- Carries a flat mounting pad on top of a round axle tube. Two saddles share each pad, standing 17 mm either side of its middle.
- Datum: the tube's axis. The tube is mild steel, 50 mm outside, as drawn by the mill.
- The pad's underside lies 31 mm above the axis. The pad is 94 mm along the axle and 106 mm across it.
- Four M10 cap screws enter the pad from below, 34 mm along and 38 mm across from its middle. Their heads are 16 mm wide and need a key.
- Per pad: 2.2 kN vertical in shocks, and 200 N m about the tube's axis when the brake snatches.
- The pad's top is machined after assembly.
- Underside of an outdoor vehicle; 480 a year.

Only 6 mm separates the tube's crown from the pad, so there is no height for a block or a folded bracket. An upright plate that straddles the tube fits. I cut it from 5 mm S235 by laser, tumble it and weld it to both neighbours.

The cut-out is 50.2 mm, so it drops over a raw tube. The plate reaches down to 8 mm above the axis, which gives a long weld along the tube's upper flanks.

It widens from 60 mm at the bottom to 92 mm under the pad, since the brake's torque is carried across that width. Each saddle takes 100 N m: 100,000 / (5 x 92² / 6) = 14 MPa.

The thickness also suits the screws. With its middle at 17 mm the plate ends at 19.5 mm and the screw heads begin at 26 mm, which leaves 6.5 mm between them.

CAD program (FreeCAD, mm):

```python
"""Axle saddle."""

import FreeCAD as App
import Part
from FreeCAD import Vector

TYRE_D = 400
AXLE_Z = TYRE_D / 2
BOX = 40
KICK_Z = 261
PAD_T = 5
SADDLE_W = 92
SADDLE_T = 5
AXLE_TUBE_D = 50


def mirrored(points):
    """A symmetric outline from its right half."""
    return [*points, *[(-x, y) for x, y in points[::-1]]]


PAD_Z = KICK_Z - BOX / 2 - 2 * PAD_T


def make_axle_saddle():
    """Two stand on each axle tube, under its pad; the origin lies on the axle, with y up and z along the axle."""
    top = PAD_Z - AXLE_Z
    points = mirrored([(AXLE_TUBE_D / 2 + 5, 8), (SADDLE_W / 2, top - 6), (SADDLE_W / 2, top)])
    outline = Part.makePolygon([Vector(x, y, -SADDLE_T / 2) for x, y in [*points, points[0]]])
    saddle = Part.Face(outline).extrude(Vector(0, 0, SADDLE_T))
    return saddle.cut(Part.makeCylinder((AXLE_TUBE_D + 0.2) / 2, 2 * SADDLE_T, Vector(0, 0, -SADDLE_T)))


result = make_axle_saddle()
Part.show(result)
```
